Two of these side plates, one on each face, tie together a swinging two-wheel bogie. There are two bogies on a rover, so we need 160 a year. Measure from the bogie's pivot axis, with the bogie level.

Between the plates sits a hub with a 33.96 mm spigot, 5 mm long, at each end. Two legs, 20 mm high, start 26 mm from the axis and run down at 39.9°, one forward and one aft. Each has a 6 mm slot for M5 nuts along the middle of its side.

A fixed stop above the bogie has two flat faces, each 22 mm from the axis. The plate must land flat on one when the bogie has turned 18° one way, and on the other at 30° the other way. One wheel may then carry 317 N at a lever of 221 mm, shared by the two plates. The fixed frame runs 6 mm outside the legs' faces. Beside and below the axis it reaches only 22 mm from it.

The frame leaves 6 mm beside the legs, so a 5 mm plate turns with 1 mm to spare. It also matches the spigot's length. I choose 6061-T6, laser-cut, with the 34 mm hole bored to H7 so that both plates sit true on the hub.

The outline is a shallow V that follows the legs, narrowing along each to 24 mm at its end, 86 mm from the axis. Three M5 screws a leg, at 38, 56 and 74 mm, stop the leg from turning in the joint. Their heads stand 5 mm proud of the plate, further out than the frame's near face, but they stay over 33 mm from the axis and so swing clear of it.

The top edge is the bogie's stop. It is straight, 22 mm above the axis and 52 mm long before its corners are rounded, so it lies flat on either face of the fixed stop. At a stop the moment is 317 × 0.221 = 70 N·m. It lands about 18 mm from the axis, so each plate takes 2 kN on some 13 mm of edge: 30 MPa. No separate stop block is needed.

The model, in OpenSCAD:

```openscad
// Bogie cheek. About the bogie pivot. Its top edge meets the stop plate.

$fn = 96;
eps = 0.01;

CLEAR_5 = 5.5;  // clearance hole, ISO 273
TYRE_R = 135;
PIVOT_Z = 357;
ARM_SLOPE = 6.5;  // the rocker's rear arm falls by this angle
HANGER_AT = 254;  // bogie pivot, along and below the rear arm
HANGER_DROP = 50;
BOGIE_SPAN = 172;  // pivot to axle, fore and aft
BOGIE_Z = PIVOT_Z - HANGER_AT * sin(ARM_SLOPE) - HANGER_DROP * cos(ARM_SLOPE);
BOGIE_SLOPE = atan2(BOGIE_Z - TYRE_R, BOGIE_SPAN);
CHEEK = 5;
BOGIE_SCREWS = [38, 56, 74];
BOGIE_CHEEK_REACH = 86;
BOGIE_CHEEK_TOP = [26, 22];
BOGIE_CROTCH = 30;
CHEEK_EDGE = 12;
CHEEK_CORNER = 3;
BOGIE_SPIGOT = 34;

// The point r along a direction, and offset to its left.
function polar(r, angle, offset = 0) =
    [r * cos(angle) - offset * sin(angle), r * sin(angle) + offset * cos(angle)];

// Round holes through the cheek.
module holes(points, d) {
    for (p = points)
        translate([p[0], p[1], -eps])
            cylinder(d = d, h = CHEEK + 2 * eps);
}

BOGIE_WAYS = [180 + BOGIE_SLOPE, -BOGIE_SLOPE];
BOGIE_LEG_HOLES = [for (way = BOGIE_WAYS, r = BOGIE_SCREWS) polar(r, way)];

module outline() {
    fore = BOGIE_WAYS[0];
    aft = BOGIE_WAYS[1];
    a = BOGIE_CHEEK_TOP[0];
    h = BOGIE_CHEEK_TOP[1];
    r = BOGIE_CHEEK_REACH;
    e = CHEEK_EDGE;

    // Round the outer corners and the crotch alike
    offset(r = -CHEEK_CORNER)
        offset(r = 2 * CHEEK_CORNER)
            offset(delta = -CHEEK_CORNER)
                polygon([
                    [a, h],
                    [-a, h],
                    polar(r, fore, -e),
                    polar(r, fore, e),
                    [0, -BOGIE_CROTCH],
                    polar(r, aft, -e),
                    polar(r, aft, e)
                ]);
}

module cheek() {
    difference() {
        linear_extrude(height = CHEEK)
            outline();
        holes(BOGIE_LEG_HOLES, CLEAR_5);
        holes([[0, 0]], BOGIE_SPIGOT);  // bored H7
    }
}

cheek();
```
